- L-shaped link of a camera gimbal, between its roll and pitch motors. Datum: where both axes cross; seen from the front, x right, y back, z up.
- Roll rotor: 38 mm disc against this piece at y = 56.6, with a 10 mm spigot, 1.2 mm long, and four M2 threads at 12 mm radius, at 45°.
- Pitch motor: on a 2.5 mm wall at x = 46, with 15 mm bore, M2 threads at 9.9 mm radius (60°, 180°, 300°) and 10.3 mm (0°, 120°, 240°), 2.6 mm lead hole at 14.6 mm (120°); angles from forward towards up. Its 32 mm board needs 7.3 mm behind that face; three round notches in its rim, 8 mm across and centred at 16.8 mm radius (0°, 120°, 240°), leave room for the leads and a cover screw's boss.
- A second arm joins at x = −57.5, with M2 screws at y = 52.8, z = ±5.5.
- A 3 mm stop pin stands 20.9 mm below the roll axis.
- Camera sweep: 44.1 mm radius about x.
- Leads run from the roll axis to both sides, under screwed covers.
- Load: under 4.6 N; 0.13 N·m. 500 a year.

The link must be stiff, light and hollow for leads, with true faces for two motors. It is milled from 6061. A slice of extruded angle already has the L, which saves cutting away the empty middle.

The bridge starts at y = 49, which clears the camera by 4.9 mm, and is 7.6 mm thick and 18 mm high. From behind it is pocketed to a 1.5 mm floor, so one cut makes both lead channel and lightening. A 38 mm disc backs the roll rotor, with an ear below it for the stop pin.

The side arm is 8 mm thick: a 2.5 mm wall for the pitch motor, and 5.5 mm of room for its board, open to the outside. With all 4.6 N on this arm at 49 mm, its channel section sees 4.6 × 49 / 246 = 0.9 MPa. Stiffness and machinable walls set the sizes, not strength.

Small islands left in the channels hold the covers' threads.

The model, in CadQuery:

```python
"""Fork."""

import math
import cadquery as cq

M2_CLEAR = 2.2
M2_CORE, M2_THREAD, M2_DRILLED = 1.6, 5, 6.2  # blind M2 holes
KNEE_R = 5.2
CHANNEL_WALL = 1.4
BRIDGE_Y, BRIDGE_T, BRIDGE_FLOOR, FORK_H, FORK_R, FORK_CHANNEL, REBATE = 49, 7.6, 1.5, 18, 4, 15.4, 0.8
PITCH_FACE = 46
IDLER_FACE = -56.7
FORK_T = 8
GROOVE = 5.2
ISLAND = 5
COVER_SCREW_R = 15.8
SIDE_ISLAND = 35
REAR_ISLAND = 35
LAP_SCREW_Z = 5.5
PIN = 3
PIN_PLAY = 0.03
ROLL_STOP_R = 20.9
EAR_ANGLE = 40
PIN_HOLE = PIN + PIN_PLAY
BELL_D = 38
BELL_SCREW_R = 12
SPIGOT = 10
HOUSING_WALL = 2.5
HUB_BORE = 15
HUB_SCREW_R = 10.3
STATOR_SCREW_R = 9.9
PHASE_R = 14.6
PHASE_HOLE = 2.6
BRIDGE_BACK = BRIDGE_Y + BRIDGE_T


def polar(radius, angle):
    return radius * math.cos(math.radians(angle)), radius * math.sin(math.radians(angle))


HUB_SCREWS = [polar(HUB_SCREW_R, a) for a in (0, 120, 240)]
STATOR_SCREWS = [polar(STATOR_SCREW_R, a) for a in (60, 180, 300)]
BELL_SCREWS = [polar(BELL_SCREW_R, a) for a in (45, 135, 225, 315)]
PHASE_AT = polar(PHASE_R, 120)
PITCH_MOTOR = cq.Plane(origin=(PITCH_FACE, 0, 0), xDir=(0, -1, 0), normal=(-1, 0, 0))
FORK_SIDE = cq.Plane(origin=(PITCH_FACE + FORK_T, 0, 0), xDir=(0, 1, 0), normal=(1, 0, 0))
FORK_BACK = cq.Plane(origin=(0, BRIDGE_BACK, 0), xDir=(1, 0, 0), normal=(0, 1, 0))


def turned(corners):
    """A turned piece from its (diameter, z) corners."""
    return cq.Workplane("XZ").polyline([(d / 2, z) for d, z in corners]).close().revolve(360, (0, 0, 0), (0, 1, 0))


def blind_m2():
    """Cutter for a tapped M2 hole that runs down from z = 0."""
    return turned([(2, 0), (2, -M2_THREAD), (M2_CORE, -M2_THREAD), (M2_CORE, -M2_DRILLED), (0, -M2_DRILLED - 0.5), (0, 0)])


def motor_seat():
    """Cutter for what every motor housing has in its wall: the hub's bore, three M2 for the hub and three for the board, and the way for the phase leads."""
    bore = turned([(0, 0), (HUB_BORE, 0), (HUB_BORE, 0.3 - HOUSING_WALL), (HUB_BORE + 0.6, -HOUSING_WALL), (0, -HOUSING_WALL)])
    return (
        cq.Workplane("XY")
        .pushPoints(STATOR_SCREWS + HUB_SCREWS)
        .circle(1)
        .extrude(-HOUSING_WALL)
        .pushPoints([PHASE_AT])
        .circle(PHASE_HOLE / 2)
        .extrude(-HOUSING_WALL)
        .union(bore)
    )


def keyhole(diameter, width, length, blend):
    """A disc with a tail along x, blended into it."""
    return (
        cq.Sketch()
        .circle(diameter / 2)
        .push([(length / 2, 0)])
        .rect(length, width)
        .reset()
        .clean()
        .vertices(cq.selectors.BoxSelector((0, -diameter, -1), (diameter / 2, diameter, 1)))
        .fillet(blend)
        .reset()
    )


def arm_room(diameter, width, length, bosses, boss, island):
    """The pocket behind a motor and the channel that leaves it, round the bosses of the cover's screws."""
    return (
        keyhole(diameter, width, length, 9)
        .push(bosses)
        .circle(boss / 2, mode="s")
        .reset()
        .vertices("<X")
        .fillet(1.6)
        .reset()
        .push([(island, 0)])
        .circle(ISLAND / 2, mode="s")
        .reset()
    )


SIDE_SCREWS = [(-COVER_SCREW_R, 0), (SIDE_ISLAND, 0)]
LAP_X = IDLER_FACE - REBATE
LAP_SCREWS = [(BRIDGE_Y + BRIDGE_T / 2, z) for z in (-LAP_SCREW_Z, LAP_SCREW_Z)]
BRIDGE_POCKETS = [(BELL_D / 2 + 2, PITCH_FACE + 20), (LAP_X + 8, -BELL_D / 2 - 2)]


def side_plan():
    """Outline and room of one side of the fork: the round housing, and the channel that runs back to the bridge."""
    return keyhole(BELL_D, FORK_H, BRIDGE_BACK, 8), arm_room(BELL_D - 2 * CHANNEL_WALL, FORK_CHANNEL, BRIDGE_BACK + 5, SIDE_SCREWS[:1], 4.4, SIDE_ISLAND)


def side_arm():
    outline, room = side_plan()
    return (
        cq.Workplane(FORK_SIDE)
        .placeSketch(outline)
        .extrude(-FORK_T)
        .edges("|Z and >X and >Y")
        .fillet(FORK_R)
        .cut(cq.Workplane(FORK_SIDE).placeSketch(room).extrude(HOUSING_WALL - FORK_T))
    )


def bridge_rooms():
    """The channel along the back of the bridge, the bell's pilot bore and two lightening pockets."""
    depth = BRIDGE_T - BRIDGE_FLOOR
    rooms = (
        cq.Workplane(FORK_BACK)
        .rect(BELL_D + 6, GROOVE)
        .extrude(-depth)
        .pushPoints([(LAP_X + 2, 0)])
        .rect(14, GROOVE)
        .extrude(-depth)
        .pushPoints([(0, 0)])
        .circle(SPIGOT / 2)
        .extrude(-depth)
        .pushPoints([(0, -12), (0, 12)])
        .circle(5)
        .extrude(-depth)
    )
    for start, end in BRIDGE_POCKETS:
        pocket = (
            cq.Workplane(FORK_BACK)
            .moveTo((start + end) / 2, 0)
            .rect(end - start, FORK_CHANNEL)
            .extrude(-depth)
            .edges("|Y")
            .fillet(2.6)
        )
        rooms = rooms.union(pocket)
    islands = cq.Workplane(FORK_BACK).pushPoints([(-REAR_ISLAND, 0), (REAR_ISLAND, 0)]).circle(ISLAND / 2).extrude(-depth)
    return rooms.cut(islands)


side, rooms, seat, tapped = side_arm(), bridge_rooms(), motor_seat(), blind_m2()

beam = (
    cq.Workplane(FORK_BACK)
    .moveTo((LAP_X + PITCH_FACE) / 2, 0)
    .rect(PITCH_FACE - LAP_X, FORK_H)
    .extrude(-BRIDGE_T)
)
bridge = (
    cq.Workplane(FORK_BACK)
    .moveTo(*polar(BELL_D / 2, 90 - EAR_ANGLE))
    .lineTo(0, BELL_D / 2 / math.cos(math.radians(EAR_ANGLE)))  # the stop pin's ear
    .lineTo(*polar(BELL_D / 2, 90 + EAR_ANGLE))
    .threePointArc((0, -BELL_D / 2), polar(BELL_D / 2, 90 - EAR_ANGLE))
    .close()
    .extrude(-BRIDGE_T)
    .union(beam)
    .edges("|Y")
    .filter(lambda e: abs(e.Center().x) < BELL_D / 2 and abs(abs(e.Center().z) - FORK_H / 2) < 0.01)
    .fillet(3.2)
    .edges("|Y and <Z")
    .fillet(3)
)

bridge_holes = (
    cq.Workplane(FORK_BACK)
    .pushPoints(BELL_SCREWS)
    .circle(M2_CLEAR / 2)
    .extrude(-BRIDGE_T)
    .pushPoints([(0, ROLL_STOP_R)])
    .circle(PIN_HOLE / 2)
    .extrude(-BRIDGE_T)
)
fork = (
    bridge.union(side)
    .edges(cq.selectors.NearestToPointSelector((PITCH_FACE, BRIDGE_Y, 0)))
    .fillet(KNEE_R)
    .cut(rooms)
    .cut(bridge_holes)
    .cut(cq.Workplane(obj=seat.val().moved(cq.Location(PITCH_MOTOR))))
)

tapped_at = [cq.Location(FORK_SIDE) * cq.Location((x, y, 0)) for x, y in SIDE_SCREWS]
tapped_at += [cq.Location(FORK_BACK) * cq.Location((x, 0, 0)) for x in (-REAR_ISLAND, REAR_ISLAND)]
tapped_at += [cq.Location((LAP_X, y, z), (0, -90, 0)) for y, z in LAP_SCREWS]
for place in tapped_at:
    fork = fork.cut(cq.Workplane(obj=tapped.val().moved(place)))

result = fork
```
